The frame of a linear slide, 900 mm long, which carries all else. Datum: middle of the underside, motor end.
1. Rails 15 wide, 790 long, at x ±54 from y 100, bottom at z 39; 13 M4 screws each, from y 120, pitch 60. Guide blocks pass above z 43.5.
2. Bearing block: foot 58 x 46 at z 25, centred on y 97; four M6 at 45 x 30, two 4 mm dowels at x ±17.5. Stop blows pull with 5 kN on each of two screws.
3. End plates: M8 at (±69, 8.5) and (±51, 27), 4 mm dowels at (±57.5, 6).
4. A nut housing passes within x ±26, above z 33; the carriage crosses the sides above z 65.5.
5. Machine frame: slot-8 T-nuts and two 6 mm pins. Sensors: M3 nuts, anywhere along the sides.
6. Payload 88 kg; width 190 at most; 1,000 a year.

The same section serves rails, nuts, sensors and plates over the whole length, so the base is extruded in 6063-T6; 1,000 a year pays for the die.

A raw profile bows and twists too much for rails. Soles, rail seats and floor therefore carry 1.5 mm of stock. The soles are milled first, with a 50 mm relief between them, and all seats are cut from them. Each rail gets a shoulder 3 high, which stays 1.5 below the guide blocks.

A central channel 60 wide lets the nut housing pass with 4 mm at each side. Under the bearing block's screws the floor is 10 thick, which gives the M6 threads 10 mm to hold a preload above the 5 kN. Elsewhere five chambers save metal.

Four round ports in the section take the plates' M8 threads, so their holes need no drilling. T-slots below and a narrow slot in each wall let nuts sit anywhere along the length. The walls end at z 61, 4.5 below the carriage.

The model, in FreeCAD:

```python
"""Base."""

import math

import FreeCAD as App
import Part
from FreeCAD import Vector

WIDTH = 170
LENGTH = 930
PLATE = 15
BASE_LENGTH = LENGTH - 2 * PLATE
SIDE_X = WIDTH / 2
FOOT_X, FOOT_Z = 81, 11
KNEE_Z = 56
EDGE = 0.3  # broken edges, and the mouths of dowel holes
BASE_STOCK = 1.5  # on the base's soles, seats and floor: it takes up the bow and twist of a profile to EN 12020-2
PITCH = {3: 0.5, 4: 0.7, 5: 0.8, 6: 1, 8: 1.25, 12: 1}
DOWEL_TIGHT = 3.97
DOWEL_RUN_OUT = 1
DOWEL_IN = 7
WALL = 3.5
WALL_Z, WALL_KNEE_Z, WALL_TOP_X, WALL_LIP_X = 61, 55.5, 82, 77.5
BAND_Z, BAND_DEPTH = 14, 0.8  # shallow band under the sensor slot
SENSOR_Z, SENSOR_MOUTH = 38, 3.2
SENSOR_LIP, SENSOR_WIDTH, SENSOR_DEPTH = 2.3, 5.8, 5.2  # T-slot for ISO 4032 M3 nuts
TEE_X, TEE_MOUTH, TEE_LIP, TEE_WIDTH, TEE_DEPTH = 40, 8.2, 4.5, 20, 12.2  # slot 8 of the 40 profile, for hammer nuts and drop-in nuts
DATUM_HOLE, DATUM_X, DATUM_PITCH = 6, 57.5, 700  # two H7 holes underneath, in line with the rails, to pin it to the machine
SOLE_X, SOLE_RELIEF = 25, 1.5  # it stands on two milled soles, with a relief between them
BASE_FIXTURE_HOLES = (36, 500)  # in that relief, for the screws that hold it while the soles are milled
CHANNEL_X, FLOOR_Z, DECK_Z = 30, 25, 37
PAD_X, PAD_THICK = 14, 10  # thick part of the floor, which takes threads
SEAT_Z, SEAT_X = 39, 62.5  # rail seat and its outer edge
FENCE, FENCE_Z = 3, 42  # shoulder that the rail lies against
PORTS = [(69, 8.5), (51, 27)]  # screw ports for the plates
PORT_M, PORT_SLIT, PORT_WALL, PORT_THREAD = 8, 3.4, 4, 22
PLATE_DOWEL = (DATUM_X, 6)  # two at each end put the servo's pilots and the floating bearing on the screw's axis
PROFILE_R = 0.6  # corner radius of the dies
CHAMBER_R = 1.5
RAIL_X = 54
RAIL_Y = 115
RAIL_WIDTH = 15
FENCE_X = RAIL_X - RAIL_WIDTH / 2
RAIL_FIRST, RAIL_PITCH, RAIL_HOLES = 20, 60, 13
RAIL_M = 4
RAIL_THREAD = 12  # through to the screw port
FIXTURE_HOLE = 5.5
SCREW_Y = 114
BLOCK_LENGTH = 25
FOOT_LENGTH = 46
BLOCK_Y = SCREW_Y - BLOCK_LENGTH
BLOCK_HOLES, BLOCK_M, BLOCK_DOWEL_X = (45, 30), 6, 17.5  # tightened to 8 N m, which clamps with 7 kN each
BED, BED_R = (59, 56), 4.5  # milled bed in the channel's floor


def pair(*points):
    """Each point and its mirror image across the middle."""
    return [(side * p[0], *p[1:]) for p in points for side in (-1, 1)]


def both_halves(half):
    """A whole outline from its +x half."""
    return [*half, *[(-x, z) for x, z in reversed(half)]]


def grid(across, along, middle=0):
    return pair((across / 2, middle - along / 2), (across / 2, middle + along / 2))


def turned(x, y, z, angle):
    return App.Placement(Vector(x, y, z), App.Rotation(Vector(1, 0, 0), angle))


def front(y, points):
    """Places (x, z) on a face that looks toward the motor."""
    return [turned(x, y, z, 90) for x, z in points]


def back(y, points):
    """Places (x, z) on a face that looks away from the motor."""
    return [turned(x, y, z, -90) for x, z in points]


def top(z, points):
    return [turned(x, y, z, 0) for x, y in points]


def under(z, points):
    return [turned(x, y, z, 180) for x, y in points]


def tap_drill(m):
    return round(m - PITCH[m] + 0.01, 1)


def tapped(m, thread, lead_in=EDGE):
    """The room of a tapped hole below z = 0: thread and countersink."""
    return plain(m, thread, lead_in)


def plain(d, depth, lead_in=0):
    """The room of a plain hole below z = 0, with a chamfered mouth."""
    room = Part.makeCylinder(d / 2, depth, Vector(0, 0, -depth))
    if lead_in:
        mouth = Part.makeCone(d / 2, d / 2 + lead_in, lead_in, Vector(0, 0, -lead_in))
        room = room.fuse(mouth).removeSplitter()
    return room


def copies(room, places):
    return [room.transformed(place.toMatrix()) for place in places]


def rounded(points, r):
    """A face through (x, z) points at y = 0, with all its corners rounded."""
    corners = [Vector(x, 0, z) for x, z in points]
    bends = []
    for k, corner in enumerate(corners):
        to_last = (corners[k - 1] - corner).normalize()
        to_next = (corners[(k + 1) % len(corners)] - corner).normalize()
        half_angle = to_last.getAngle(to_next) / 2
        reach = r / math.tan(half_angle)
        inward = (to_last + to_next).normalize()
        middle = corner + inward * (r / math.sin(half_angle) - r)
        bends.append((corner + to_last * reach, middle, corner + to_next * reach))
    edges = []
    for k, bend in enumerate(bends):
        edges.append(Part.LineSegment(bends[k - 1][2], bend[0]).toShape())
        edges.append(Part.Arc(*bend).toShape())
    return Part.Face(Part.Wire(edges))


def rectangle(x, z, width, height):
    """A face at y = 0, centred on (x, z)."""
    x0, x1, z0, z1 = x - width / 2, x + width / 2, z - height / 2, z + height / 2
    return Part.Face(Part.makePolygon([
        Vector(x0, 0, z0), Vector(x1, 0, z0), Vector(x1, 0, z1), Vector(x0, 0, z1), Vector(x0, 0, z0)]))


PORT_PLACES = pair(*PORTS)
RAIL_PLACES = pair(*[(RAIL_X, RAIL_Y - PLATE + RAIL_FIRST + k * RAIL_PITCH) for k in range(RAIL_HOLES)])  # on the base
BED_Y = BLOCK_Y - PLATE + FOOT_LENGTH / 2  # on the base
BASE_FIXTURE_PLACES = grid(*BASE_FIXTURE_HOLES, BASE_LENGTH / 2)
DATUM_PLACES = [(DATUM_X, (BASE_LENGTH + way * DATUM_PITCH) / 2) for way in (-1, 1)]  # on the base


def base_section():
    """The base as extruded: five chambers, four screw ports, two T-slots below and a sensor slot in each wall."""
    (outer_x, outer_z), (inner_x, inner_z) = PORTS
    boss = tap_drill(PORT_M) / 2 + PORT_WALL
    band_x, sensor_x = SIDE_X - BAND_DEPTH, SIDE_X - SENSOR_DEPTH
    slot_low, slot_high = SENSOR_Z - SENSOR_WIDTH / 2, SENSOR_Z + SENSOR_WIDTH / 2
    tee_in, tee_out, tee_top = TEE_X - TEE_WIDTH / 2, TEE_X + TEE_WIDTH / 2, TEE_DEPTH + WALL
    ceiling, pad_z = DECK_Z - WALL, FLOOR_Z - PAD_THICK
    outline = rounded(both_halves([
        (SOLE_X, SOLE_RELIEF), (SOLE_X, -BASE_STOCK), (TEE_X - TEE_MOUTH / 2, -BASE_STOCK),
        (TEE_X - TEE_MOUTH / 2, TEE_LIP), (tee_in, TEE_LIP), (tee_in, TEE_DEPTH),
        (tee_out, TEE_DEPTH), (tee_out, TEE_LIP), (TEE_X + TEE_MOUTH / 2, TEE_LIP), (TEE_X + TEE_MOUTH / 2, -BASE_STOCK),
        (FOOT_X, -BASE_STOCK), (FOOT_X, 0), (SIDE_X, FOOT_Z), (SIDE_X, BAND_Z), (band_x, BAND_Z + BAND_DEPTH),
        (band_x, SENSOR_Z - SENSOR_MOUTH / 2), (SIDE_X - SENSOR_LIP, SENSOR_Z - SENSOR_MOUTH / 2),
        (SIDE_X - SENSOR_LIP, slot_low), (sensor_x, slot_low), (sensor_x, slot_high), (SIDE_X - SENSOR_LIP, slot_high),
        (SIDE_X - SENSOR_LIP, SENSOR_Z + SENSOR_MOUTH / 2), (SIDE_X, SENSOR_Z + SENSOR_MOUTH / 2),
        (SIDE_X, WALL_KNEE_Z), (WALL_TOP_X, WALL_Z), (WALL_LIP_X, WALL_Z), (WALL_LIP_X, WALL_Z - WALL),
        (SIDE_X - WALL, KNEE_Z - WALL), (SIDE_X - WALL, slot_high + 2 * WALL), (sensor_x - WALL, slot_high + WALL / 2), (sensor_x - WALL, DECK_Z),
        (SEAT_X, DECK_Z), (SEAT_X, SEAT_Z + BASE_STOCK), (FENCE_X + BASE_STOCK, SEAT_Z + BASE_STOCK), (FENCE_X + BASE_STOCK, FENCE_Z),
        (FENCE_X - FENCE, FENCE_Z), (FENCE_X - FENCE, DECK_Z), (CHANNEL_X, DECK_Z), (CHANNEL_X, FLOOR_Z + BASE_STOCK),
    ]), PROFILE_R)
    chambers = [rounded(both_halves([
        (tee_in - WALL, SOLE_RELIEF + WALL), (tee_in - WALL, pad_z), (PAD_X, pad_z), (PAD_X - WALL, FLOOR_Z - WALL)]), CHAMBER_R)]
    for half in (
        [(CHANNEL_X + WALL, tee_top), (tee_out, tee_top), (tee_out, inner_z - boss), (inner_x - boss, inner_z - boss / 2),
         (inner_x - boss, ceiling), (CHANNEL_X + WALL, ceiling)],
        [(tee_out + WALL, FOOT_Z), (outer_x - boss, FOOT_Z), (outer_x - boss / 2, outer_z + boss),
         (outer_x + boss / 2, outer_z + boss), (outer_x + boss, FOOT_Z), (band_x - WALL, FOOT_Z), (band_x - WALL, slot_low - 2 * WALL),
         (sensor_x - 2 * WALL, ceiling), (inner_x + boss, ceiling), (inner_x + boss, inner_z - boss / 2),
         (tee_out + WALL, inner_z - boss)],
    ):
        chambers.append(rounded(half, CHAMBER_R))
        chambers.append(rounded([(-x, z) for x, z in reversed(half)], CHAMBER_R))
    for x, z in PORT_PLACES:
        circle = Part.Circle(Vector(x, 0, z), Vector(0, -1, 0), tap_drill(PORT_M) / 2)
        chambers.append(Part.Face(Part.Wire(circle.toShape())))
    for x, z in pair((outer_x, outer_z + boss / 2 + 1)):  # each port is slit into the outer chamber
        chambers.append(rectangle(x, z, PORT_SLIT, boss))
    for x, z in pair((inner_x + boss / 2 + 1, inner_z)):
        chambers.append(rectangle(x, z, boss, PORT_SLIT))
    return outline.cut(chambers).Faces[0]


base = base_section().extrude(Vector(0, BASE_LENGTH, 0)).removeSplitter()

# the soles, which are the mounting face and the datum of all seats
base = base.cut(Part.makeBox(WIDTH, BASE_LENGTH, BASE_STOCK, Vector(-SIDE_X, 0, -BASE_STOCK)))

# rail seats and their shoulders
seat_width = SEAT_X + 1 - FENCE_X
base = base.cut([
    Part.makeBox(seat_width, BASE_LENGTH, FENCE_Z - SEAT_Z, Vector(x, 0, SEAT_Z))
    for x in (FENCE_X, -FENCE_X - seat_width)
])

# bed of the bearing block
bed = Part.makeBox(*BED, 2 * BASE_STOCK, Vector(-BED[0] / 2, BED_Y - BED[1] / 2, FLOOR_Z))
bed = bed.makeFillet(BED_R, [e for e in bed.Edges if e.BoundBox.ZLength > BASE_STOCK])
base = base.cut(bed)

holes = [
    *copies(tapped(RAIL_M, RAIL_THREAD), top(SEAT_Z, RAIL_PLACES)),
    *copies(tapped(BLOCK_M, PAD_THICK + CHAMBER_R), top(FLOOR_Z, grid(*BLOCK_HOLES, BED_Y))),
    *copies(plain(DOWEL_TIGHT, PAD_THICK, EDGE), top(FLOOR_Z, pair((BLOCK_DOWEL_X, BED_Y)))),
    *copies(tapped(PORT_M, PORT_THREAD), front(0, PORT_PLACES) + back(BASE_LENGTH, PORT_PLACES)),
    *copies(plain(DOWEL_TIGHT, DOWEL_IN + DOWEL_RUN_OUT, EDGE),
            front(0, pair(PLATE_DOWEL)) + back(BASE_LENGTH, pair(PLATE_DOWEL))),
    *copies(plain(DATUM_HOLE, FOOT_Z + CHAMBER_R, EDGE), under(0, DATUM_PLACES)),
    *copies(plain(FIXTURE_HOLE, FLOOR_Z + BASE_STOCK), under(0, BASE_FIXTURE_PLACES)),
]
base = base.cut(holes).removeSplitter()

result = base
Part.show(result)
```
